Design the barrier between the wet and dry halves of a magnetic thruster drive. Water at 10 bar fills its inside, and the motor side stays dry.

Depths are from the pod's mouth.
- Pod: 32 mm bore for 7 mm, a taper, then 31 mm. Two 3.4 mm holes face each other at 4.5 mm.
- Outer magnet: 18 mm bore, from 21.5 to 33.5 mm. Its rotor leaves room down to 37.5 mm.
- Inner magnet: 13 mm across, at the same depth.
- Tail cone, on the wet side: an 18.94 mm spigot to 7.6 mm, then a 12.5 mm nose to 19 mm.
- Motor carrier: female thread M27 x 1, from 14 to 21 mm. A set screw will lock it at 17 mm.
- The magnets turn at 4,500 rpm, so the wall between them must not heat up.
- 100 a year.

A metal wall between turning magnets would carry eddy currents, so the cup is plastic. Acetal turns cleanly and hardly swells in water.

The wall is 1.25 mm, 17 mm outside and 14.5 mm inside. That leaves 0.5 mm to the outer magnet and 0.75 mm to the inner one. At 10 bar the hoop stress is 1 x 7.25 / 1.25 = 6 MPa. The 2 mm end carries about 10 MPa. Both are low enough for a plastic under lasting load.

The front is a plug for the pod, 30.9 mm across, with a groove of 28.6 mm root for a 1.5 mm O-ring, squeezed 20%. A 34 mm flange stops it at the mouth. The pod's screws enter M3 threads ahead of the seal and break into the 19 mm socket, where their tips can hold the tail cone.

Behind the plug is the M27 x 1 thread. The set screw's hole is blind and leaves about 1.9 mm to the wet bore. It is drilled and tapped at assembly, through the carrier and the cup together once they are screwed tight, since holes made beforehand would not meet.

CAD program (build123d, mm):

```python
"""Coupling can. z = 0 is the pod's mouth, and depths run toward -z."""

from collections import namedtuple
from math import cos, radians, sin, tan
from build123d import *

def polar(radius, angle):
    return radius * cos(radians(angle)), radius * sin(radians(angle))


Drilled = namedtuple("Drilled", "at along d depth tap tap_depth ream countersink blind", defaults=(0, 0, 0, 0, False))
PITCH = {2: 0.4, 2.5: 0.45, 3: 0.5, 4: 0.7, 5: 0.8, 6: 1, 12: 1.5}  # ISO 261
TAP_DRILL = {2.5: 2.05, 3: 2.5, 4: 3.3, 5: 4.2, 6: 5, 12: 10.5}


def tapped(at, along, size, depth, blind=False):
    """A tapped hole; a blind one is drilled two pitches deeper than its thread."""
    return Drilled(at, along, TAP_DRILL[size], depth + 2 * PITCH[size] * blind, size, depth, blind=blind)


def radial(radius, angle, z):
    """Mouth and way of a hole that runs toward the z axis."""
    return (*polar(radius, angle), z), (*polar(-1, angle), 0)


RIM_SCREW = 4.5
RELIEF_DEPTH = 7
STEP_DEPTH = RELIEF_DEPTH - 0.5
POD_SEAT = 31
PLUG_DEPTH = 14
POD_SCREW_ANGLES = (90, -90)
POD_RELIEF, POD_LEAD_IN = 32, 1.4  # 20 degrees
PLUG_D, PLUG_STEP, PLUG_GROOVE = POD_SEAT - 0.1, POD_RELIEF - 0.1, (28.6, -12, -10)  # O-ring 28 x 1.5
PLUG = [(PLUG_D, -PLUG_DEPTH, 0.4), (PLUG_D, -STEP_DEPTH - POD_LEAD_IN), (PLUG_STEP, -STEP_DEPTH), (PLUG_STEP, 0)]
CAN_THREAD = 27
CAN_FLANGE = 2
CAN_SOCKET = 19
CAN_WALL = (17, 14.5)
CAN_END = -36.5
CAN_THREAD_END = -20
CAN = [(CAN_WALL[0], CAN_END, 0.5), (CAN_WALL[0], CAN_THREAD_END, -0.5), (CAN_THREAD, CAN_THREAD_END, 0.7), (CAN_THREAD, -PLUG_DEPTH), *PLUG, (34, 0), (34, CAN_FLANGE, 1),
       (CAN_SOCKET, CAN_FLANGE, 0.5), (CAN_SOCKET, -8), (CAN_WALL[1], -8, 0.5), (CAN_WALL[1], CAN_END + 2), (0, CAN_END + 2), (0, CAN_END)]
CAN_RELIEF = (25.6, -PLUG_DEPTH - 1.6, -PLUG_DEPTH)
CAN_HOLES = [tapped(*radial(PLUG_STEP / 2, a, -RIM_SCREW), 3, 7) for a in POD_SCREW_ANGLES]
CARRIER_LOCK = (3, 3)
CARRIER_LOCK_Z = -17
CAN_LOCK_HOLE = tapped(*radial(CAN_THREAD / 2, 0, CARRIER_LOCK_Z), CARRIER_LOCK[0], 2.6, True)


def half_section(points, *grooves):
    """The half section of a turned piece, with its chamfers, radii and grooves."""
    with BuildSketch(Plane.XZ) as section:
        Polygon(*[(p[0] / 2, p[1]) for p in points], align=None)
        for d, z, size in (p for p in points if len(p) > 2):
            corner = section.vertices().sort_by_distance((d / 2, z, 0))[0]
            chamfer(corner, size) if size > 0 else fillet(corner, -size)
        for root, low, high in grooves:
            with Locations((root / 2, low)):
                Rectangle(4, high - low, align=Align.MIN, mode=Mode.SUBTRACT)
    return section.sketch


def rod(d, low, high, at=(0, 0), mode=Mode.ADD):
    with Locations((*at, low)):
        Cylinder(d / 2, high - low, align=(Align.CENTER, Align.CENTER, Align.MIN), mode=mode)


def drill(*holes):
    """Cuts drilled holes; a thread is drawn at its major diameter."""
    for hole in holes:
        steps = [(hole.ream or hole.d, hole.depth)]
        if hole.tap:
            steps = [(hole.tap, hole.tap_depth)] + steps * hole.blind
        elif hole.ream and hole.blind:
            steps = [(hole.ream, hole.depth - 1), (hole.d, hole.depth)]
        with Locations(Plane(hole.at, z_dir=hole.along)):
            for d, depth in steps:
                rod(d, -0.5, depth, mode=Mode.SUBTRACT)
            if hole.blind:
                with Locations((0, 0, hole.depth)):
                    Cone(hole.d / 2, 0, hole.d / 2 / tan(radians(59)), align=(Align.CENTER, Align.CENTER, Align.MIN), mode=Mode.SUBTRACT)
            if hole.countersink:
                Cone(hole.countersink / 2, 0, hole.countersink / 2, align=(Align.CENTER, Align.CENTER, Align.MIN), mode=Mode.SUBTRACT)


points = CAN
grooves = [PLUG_GROOVE, CAN_RELIEF]
holes = [*CAN_HOLES, CAN_LOCK_HOLE]

with BuildPart() as piece:
    revolve(half_section(points, *grooves), Axis.Z)
    drill(*holes)

result = piece.part
```
